A camera head of 0.8 kg tilts between two arms, and on one side this part both carries and turns it. Distances run outward from the head's middle. The head's side is flat at 43 mm, with a 12.2 mm hole and three M3 threads on a 26 mm circle. A lip seal for an 18 mm shaft sits from 49 to 52, a 6902 bearing (bore 15) from 52 to 59, and a belt pulley with a 12 mm bore from 61 to 75, whose set screw presses at 72.

The bearing must hold the head sideways. The head is already between the arms when the part is pushed in through a 36 mm hole in the arm. Peak torque is 1.2 Nm; rain and dirt reach the seal. 100 a year.

Everything here is round and on one axis, so I turn it, and mill only the screw holes and a flat. The seal's track gets wet, and rust would soon cut the lip. Stainless 303 needs no coating there and machines easily.

The flange is 34 mm across, so it passes the 36 mm hole, and 3 mm thick. It ends at 46, which leaves room for low screw heads before the seal. A 12 mm pilot centres it in the head. At 13 mm radius, 1.2 Nm puts only about 31 N on each screw.

From there the diameters step down outward: 18 for the seal, 15 for the bearing, 12 for the pulley, so each slides on from outside. The step at 52 and a circlip groove at 59 hold the bearing's inner ring between them, and so the head. A 0.5 mm deep flat on the last 6 mm keeps the set screw from slipping.

The model, in FreeCAD:

```python
"""Drive trunnion."""

import math

import FreeCAD as App
import Part
from FreeCAD import Vector

FIT = 0.02
PULLEY_BORE = 12
PULLEY_FLAT = 0.5
PULLEY_L = 14
TILT_BEARING, TILT_SEAL, TILT_GROOVE, TILT_BEARING_Y, TILT_PULLEY_Y = (15, 28, 7), (18, 24, 3), (14.3, 1.1), 52, 61  # 6902
TRUNNION_Y, TRUNNION_FLANGE, TRUNNION_CIRCLE, TRUNNION_PILOT = 43, (34, 3), 26, (12, 3)
CLEAR = {3: 3.4, 4: 4.5, 5: 5.5, 6: 6.6, 8: 9, 10: 11, 12: 13.5}


def holes(piece, places, d, z0, z1):
    return piece.cut([Part.makeCylinder(d / 2, z1 - z0, Vector(x, y, z0)) for x, y in places])


def circle_of(d, count, start=0):
    angles = [math.radians(start + 360 * k / count) for k in range(count)]
    return [(d / 2 * math.cos(a), d / 2 * math.sin(a)) for a in angles]


def profile(*corners):
    """Half section of a round piece, from diameters and heights."""
    points = [Vector(d / 2, 0, z) for d, z in corners]
    return Part.Face(Part.makePolygon(points + points[:1]))


def turned(*corners):
    return profile(*corners).revolve(Vector(0, 0, 0), Vector(0, 0, 1), 360)


def rims(piece, *rounds):
    """The circular edges with these diameters and heights."""
    circles = [e for e in piece.Edges if isinstance(e.Curve, Part.Circle)]
    return [e for e in circles
            if any(abs(2 * e.Curve.Radius - d) < 1e-3 and (e.Curve.Center - Vector(0, 0, z)).Length < 1e-3 for d, z in rounds)]


TRUNNION_SCREWS = circle_of(TRUNNION_CIRCLE, 3, 90)
TILT_JOURNAL = TILT_BEARING[0] - FIT


def groove(piece, d, root, z0, width):
    return piece.cut(turned((root, z0), (d + 1, z0), (d + 1, z0 + width), (root, z0 + width)))


def pulley_flat(piece, z0, z1):
    corner = Vector(PULLEY_BORE / 2 - PULLEY_FLAT, -PULLEY_BORE / 2, z0)
    return piece.cut(Part.makeBox(2, PULLEY_BORE, z1 - z0, corner))


def trunnion(end_steps):
    """Pilot, flange, seal track and journal, then the given end steps; z counts outward from the head's middle."""
    (pilot_d, pilot_l), (flange_d, flange_t), journal = TRUNNION_PILOT, TRUNNION_FLANGE, TILT_JOURNAL
    inner, face, tip = TRUNNION_Y - pilot_l, TRUNNION_Y + flange_t, end_steps[-1][1]
    piece = turned((0, inner), (pilot_d, inner), (pilot_d, TRUNNION_Y), (flange_d, TRUNNION_Y), (flange_d, face), (TILT_SEAL[0], face),
                   (TILT_SEAL[0], TILT_BEARING_Y), (journal, TILT_BEARING_Y), *end_steps, (0, tip))
    # the groove must leave a ring of journal and a plain hole pattern in the flange
    piece = groove(piece, journal, TILT_GROOVE[0], TILT_BEARING_Y + TILT_BEARING[2], TILT_GROOVE[1])  # DIN 471 15 x 1
    return holes(piece, TRUNNION_SCREWS, CLEAR[3], TRUNNION_Y, face)


end, tip = PULLEY_BORE - FIT, TILT_PULLEY_Y + PULLEY_L
stub = trunnion([(TILT_JOURNAL, TILT_PULLEY_Y), (end, TILT_PULLEY_Y), (end, tip)])
stub = stub.makeChamfer(0.3, rims(stub, (end, tip), (TILT_JOURNAL, TILT_PULLEY_Y), (TILT_SEAL[0], TILT_BEARING_Y),
                                  (TRUNNION_PILOT[0], TRUNNION_Y - TRUNNION_PILOT[1])))
stub = pulley_flat(stub, tip - 6, tip)

result = stub
Part.show(result)
```
